- One of two parallel plates that hold the lower wheels of a rubber-track unit between them.
- Datum: y rearward, z from the ground.
- Ground rollers, 84 diameter: axles at y −54, 100, 254, z 72. Rear wheel: y 440, z 105. Front wheel: z 105, adjustable from y −300 to −260. All on M12 bolts through the plate.
- It stands inside a folded, welded channel: under its top at z 138, lower edges at z 84, y −330 to 468. M8 × 12 bolts come through the channel's 4 mm wall at y −205, −85, 35, 165, 290, z 110; no nut can be held inside.
- A 12 mm cross plate between the pair, centred at y −162, z 108, takes the track tension.
- The track's inner face is at z 30.
- Worst load: 3,430 N on one roller, shared by both plates.
- Quantity: 2,400 a year.

The wheels must stay in line although the channel around them is folded and welded. So every axle position is cut in one flat plate that never sees a weld, laser-cut from S235.

Its 8 mm thickness comes from the bolts: five M8 threads are tapped straight in, each as long as its diameter, and a 12 mm bolt fills the 4 mm wall and the plate exactly. One roller's share, 1,715 N on a 12 mm bolt, presses 1,715 / (12 × 8) = 18 MPa.

The body is 44 mm high and fits inside the channel. Only at the rollers does it drop, in three ears that end at z 53. That leaves 12.5 mm of steel under each axle hole and 23 mm above the track. The front axle has a 13 mm wide slot with 40 mm of travel. A 12.6 × 20.6 mm window takes a tenon of the cross plate, so track tension needs no extra bolts.

CAD program (FreeCAD, mm):

```python
"""Roller carrier."""

import math

import FreeCAD as App
import Part
from FreeCAD import Vector

CLEAR = {3: 3.4, 4: 4.5, 5: 5.5, 6: 6.6, 8: 9, 10: 11, 12: 13}  # clearance holes by thread
BAND = 16
TREAD = 14
IDLER_D = 150
ROLLER_D = 84
IDLER_Z, ROLLER_Z = BAND + TREAD + IDLER_D / 2, BAND + TREAD + ROLLER_D / 2
IDLER_Y = (-288, 440)
ROLLER_Y = (-54, 100, 254)
IDLER_SLIDE = (-12, 28)
BEAM_TOP = 142
BEAM_HEM = 84
CARRIER_T, CARRIER_BOLT_Y, CARRIER_BOLT_Z = 8, (-205, -85, 35, 165, 290), 110
BULKHEAD_Y, BULKHEAD_T, TENON_W = -168, 12, 20


def outline(corners, x):
    """A flat face across X from rounded corners (y, z, radius)."""
    points = [Vector(x, y, z) for y, z, r in corners]
    arcs = []
    for i, (y, z, r) in enumerate(corners):
        p = points[i]
        u = (points[i - 1] - p).normalize()
        v = (points[(i + 1) % len(points)] - p).normalize()
        half = u.getAngle(v) / 2
        reach = r / math.tan(half)
        middle = p + (u + v).normalize() * (r / math.sin(half) - r)
        arcs.append((p + u * reach, middle, p + v * reach))
    edges = []
    for i, (start, middle, end) in enumerate(arcs):
        edges.append(Part.Arc(start, middle, end).toShape())
        edges.append(Part.LineSegment(end, arcs[(i + 1) % len(arcs)][0]).toShape())
    return Part.Face(Part.Wire(edges))


def hole(y, z, diameter):
    return Part.makeCylinder(diameter / 2, 2 * CARRIER_T, Vector(-CARRIER_T, y, z), Vector(1, 0, 0))


def idler_slot():
    x, r = -CARRIER_T, CLEAR[12] / 2
    y0, y1 = (IDLER_Y[0] + slide for slide in IDLER_SLIDE)
    low, high = IDLER_Z - r, IDLER_Z + r
    wire = Part.Wire([
        Part.LineSegment(Vector(x, y0, low), Vector(x, y1, low)).toShape(),
        Part.Arc(Vector(x, y1, low), Vector(x, y1 + r, IDLER_Z), Vector(x, y1, high)).toShape(),
        Part.LineSegment(Vector(x, y1, high), Vector(x, y0, high)).toShape(),
        Part.Arc(Vector(x, y0, high), Vector(x, y0 - r, IDLER_Z), Vector(x, y0, low)).toShape(),
    ])
    return Part.Face(wire).extrude(Vector(2 * CARRIER_T, 0, 0))


top, hem, front, rear = BEAM_TOP - 12, BEAM_HEM + 2, IDLER_Y[0] - 38, IDLER_Y[1] + 24
ears = [c for y in ROLLER_Y for c in ((y - 50, hem, 20), (y - 16, ROLLER_Z - 19, 12), (y + 16, ROLLER_Z - 19, 12), (y + 50, hem, 20))]
profile = outline([(front, hem, 16), *ears, (rear, hem, 16), (rear, top, 12), (front, top, 12)], -CARRIER_T / 2)
carrier = profile.extrude(Vector(CARRIER_T, 0, 0))

cuts = [hole(IDLER_Y[1], IDLER_Z, CLEAR[12])]
cuts += [hole(y, ROLLER_Z, CLEAR[12]) for y in ROLLER_Y]
cuts += [hole(y, CARRIER_BOLT_Z, 8) for y in CARRIER_BOLT_Y]
mortise_y, mortise_z = BULKHEAD_T + 0.6, TENON_W + 0.6
cuts.append(Part.makeBox(
    2 * CARRIER_T, mortise_y, mortise_z,
    Vector(-CARRIER_T, BULKHEAD_Y + BULKHEAD_T / 2 - mortise_y / 2, IDLER_Z + 3 - mortise_z / 2),
))
cuts.append(idler_slot())

result = carrier.cut(cuts)
Part.show(result)
```
